- Purpose: fastens a hollow sheet-steel sensor column to the roof of a driverless truck, so that it can be taken off for transport.
- Datum: the roof's front crease, measured rearward, and the truck's middle.
- The column's shell is 3 mm steel, 176 wide. At its base it reaches from 8 to 195 behind the crease.
- Under the roof sheet lies a thick plate with six M10 threads, at 32, 112 and 192 behind the crease and 108 to each side.
- Cables come up through a roof opening from 42 to 162 behind the crease and 45 to each side.
- The worst load is a 500 N sideways push on a sensor arm, 1.37 m above the roof.
- The roof is flat only behind the crease. It stands in view, indoors. 60 a year.

The screws stand 20 mm outside the column's walls, so the foot works as a flange that bends between wall and screw. The push gives 500 N × 1.37 m = 685 Nm. Over screws 216 apart that is 3.17 kN on one side, and 3.17 kN × 20 mm = 63 Nm in the flange.

On a length of 212 mm, 8 mm plate sees 28 N/mm². The shell's own 3 mm sheet would see about 200, close to mild steel's yield point, so turned-out edges on the shell won't do.

I cut a rectangle of 212 × 252 from S235 by laser, with corners of 12, and weld the shell on it. It ends at the crease. Six holes of 11 pass the M10 screws. The opening repeats the roof's, 120 × 90, with corners of 20. A flap disc takes the sharp edges off before the column is coated.

The part in FreeCAD (millimetres):

```python
"""Column foot. x runs forward from the truck's rear face, with the roof's front crease at ROOF_X1; z runs up from the floor."""

import FreeCAD as App
import Part
from FreeCAD import Vector

CLEAR = {3: 3.4, 4: 4.5, 5: 5.5, 6: 6.6, 8: 9, 10: 11, 12: 13.5, 16: 17.5, 20: 22, 24: 26}
ROOF_Z = 1385
ROOF_X1 = 992
COLUMN_FOOT_T = 8


def grid(xs, ys, z=0):
    return [Vector(x, y, z) for x in xs for y in ys]


def rectangle(x0, x1, y0, y1, radius):
    """A plate on the roof, as thick as the foot, with rounded corners."""
    plate = Part.makeBox(x1 - x0, y1 - y0, COLUMN_FOOT_T, Vector(x0, y0, ROOF_Z))
    corners = [e for e in plate.Edges if e.BoundBox.ZLength > COLUMN_FOOT_T / 2]
    return plate.makeFillet(radius, corners)


def holes(d, places, depth):
    """A hole down from each place."""
    return [Part.makeCylinder(d / 2, depth, at - Vector(0, 0, depth)) for at in places]


column_screws = grid((800, 880, 960), (-108, 108), ROOF_Z + COLUMN_FOOT_T)
COLUMN_WAY = (830, 950, -45, 45)  # cable way through foot, roof and top plate

foot = rectangle(780, ROOF_X1, -126, 126, 12)
foot = foot.cut(rectangle(*COLUMN_WAY, 20))
foot = foot.cut(holes(CLEAR[10], column_screws, COLUMN_FOOT_T))

result = foot
Part.show(result)
```
